At the end of a welding carriage's horizontal 22 mm crossbar, this part carries a vertical 22 mm toothed bar that a knob raises and lowers; 200 a year. Datum: the vertical bar's axis at the crossbar's height. The crossbar's axis passes 33 mm behind, and the crossbar ends 6 mm past the datum. The vertical bar runs in two polymer bushes, 24 mm outside and 10 mm long. Its pinion, 19 mm across and 14 mm wide, lies front to back, 18.5 mm to the side; it has an 8 mm journal behind and a 20 mm bush in front, which an M4 screw keeps by a groove 13.5 mm in front of the vertical bar's axis. A key 6 mm wide reaches 14 mm behind the axis, backed by an M4 screw through a 5 mm hole in the crossbar. M6 hand levers lock both bars; the crossbar's lever presses on a flat on top of that bar, 10 mm long and 1 mm deep, with its middle 5 mm from the datum on the pinion's side. The torch hangs 50 N up to 152 mm to the side. Spatter falls on it.

One block holds both bars and the pinion, so their distances come from one machining job. It is 6061, 55 × 69 × 40 mm, milled with holes from five sides and anodised.

The polymer bushes sit at the two ends of the 40 mm height, 30 mm apart between middles. The torch's 50 N × 152 mm = 7.6 N m then loads each with 253 N, about 1 MPa on 22 × 10 mm. Between them the bore is 22.5 mm, clear of the bar.

The crossbar enters a blind socket 39 mm deep, and an M6 lever from above locks it. A second lever presses on the vertical bar from the front.

The keyway is broached right through, to 14.3 mm from the axis, so the backing screw sets the drag. That screw's way in runs from the rear face across the socket, 5 mm wide, and only the last 7 mm is threaded.

The part in CadQuery (millimetres):

```python
"""Upright holder."""

import cadquery as cq

UP, DOWN, LEFT, FRONT, BACK = (0, 0, 1), (0, 0, -1), (-1, 0, 0), (0, -1, 0), (0, 1, 0)
EDGE, LEAD_IN = 0.8, 0.4  # chamfers of milled outlines and of fitted bores

BAR_D = 22
BAR_Y = 94
UPRIGHT_Y = 61
FEED_MODULE, FEED_TEETH, FEED_FACE = 1, 17, 14
BAR_LINE = BAR_D / 2 - FEED_MODULE
FEED_OFFSET = BAR_LINE + FEED_MODULE * FEED_TEETH / 2
KEY_W = 6
KEY_SEAT = 3
KEYWAY_TO = BAR_D / 2 + KEY_SEAT + 0.3  # the upright's key has room behind it, so that its set screw alone sets the drag
SLIDE_BUSH_D, SLIDE_BUSH_L, BAR_ROOM = 24, 10, BAR_D + 0.5  # the vertical bar runs in two dry polymer bushes, and clear of the block between them
BUSH_GROOVE_Z = 13.5
BUSH_GROOVE_D = 18
BAR_COVER = 20
CARRIER_X0, CARRIER_X1, CARRIER_Y1, CARRIER_LOW, SOCKET_L, CARRIER_LEVER_X = -22, 33, 49, -20, 39, 5
CROSSBAR_Y = BAR_Y - UPRIGHT_Y


def drill(d, at, way, depth):
    """A plain bore with its mouth at a point, drilled along way."""
    return cq.Workplane(obj=cq.Solid.makeCylinder(d / 2, depth, cq.Vector(*at), cq.Vector(*way)))


def seat(d, at, way, depth):
    """A fitted bore with a chamfered mouth."""
    mouth = cq.Solid.makeCone(d / 2 + LEAD_IN, d / 2 - 0.1, LEAD_IN + 0.1, cq.Vector(*at), cq.Vector(*way))
    return drill(d, at, way, depth).union(cq.Workplane(obj=mouth))


# block with rounded corners and chamfered rims
body = (
    cq.Workplane("XY")
    .box(CARRIER_X1 - CARRIER_X0, CARRIER_Y1 + BAR_COVER, BAR_COVER - CARRIER_LOW, centered=False)
    .translate((CARRIER_X0, -BAR_COVER, CARRIER_LOW))
    .edges("|Z").fillet(2)
    .faces("<Z or >Z").edges().chamfer(EDGE)
)

# keyway
keyway = (
    cq.Workplane("XY")
    .box(KEY_W, KEYWAY_TO, BAR_COVER - CARRIER_LOW, centered=False)
    .translate((-KEY_W / 2, 0, CARRIER_LOW))
)
body = body.cut(keyway)

# upright bore and slide bushes
body = (
    body
    .cut(drill(BAR_ROOM, (0, 0, BAR_COVER), DOWN, BAR_COVER - CARRIER_LOW))
    .cut(seat(SLIDE_BUSH_D, (0, 0, BAR_COVER), DOWN, SLIDE_BUSH_L))
    .cut(seat(SLIDE_BUSH_D, (0, 0, CARRIER_LOW), UP, SLIDE_BUSH_L))
)

# bush screw
body = body.cut(drill(4, (FEED_OFFSET, -BUSH_GROOVE_Z, CARRIER_LOW), UP, -CARRIER_LOW - BUSH_GROOVE_D / 2))

# crossbar lever and socket
body = (
    body
    .cut(drill(6, (CARRIER_LEVER_X, CROSSBAR_Y, BAR_COVER), DOWN, BAR_COVER - BAR_D / 2 + 1))
    .cut(seat(BAR_D, (CARRIER_X1, CROSSBAR_Y, 0), LEFT, SOCKET_L))
)

# pinion journal, pinion room and bush seat
body = (
    body
    .cut(drill(8, (FEED_OFFSET, -BAR_COVER, 0), BACK, BAR_COVER + FEED_FACE + 1))
    .cut(seat(20, (FEED_OFFSET, -BAR_COVER, 0), BACK, BAR_COVER + FEED_FACE / 2))
)

# lock lever
body = body.cut(drill(6, (0, -BAR_COVER, 0), BACK, BAR_COVER - BAR_D / 2 + 1))

# key screw and its counterbore
body = (
    body
    .cut(drill(4, (0, CARRIER_Y1, 0), FRONT, CARRIER_Y1 - BAR_D / 2 - KEY_SEAT))
    .cut(drill(5, (0, CARRIER_Y1, 0), FRONT, 27.5))
)

result = body
```
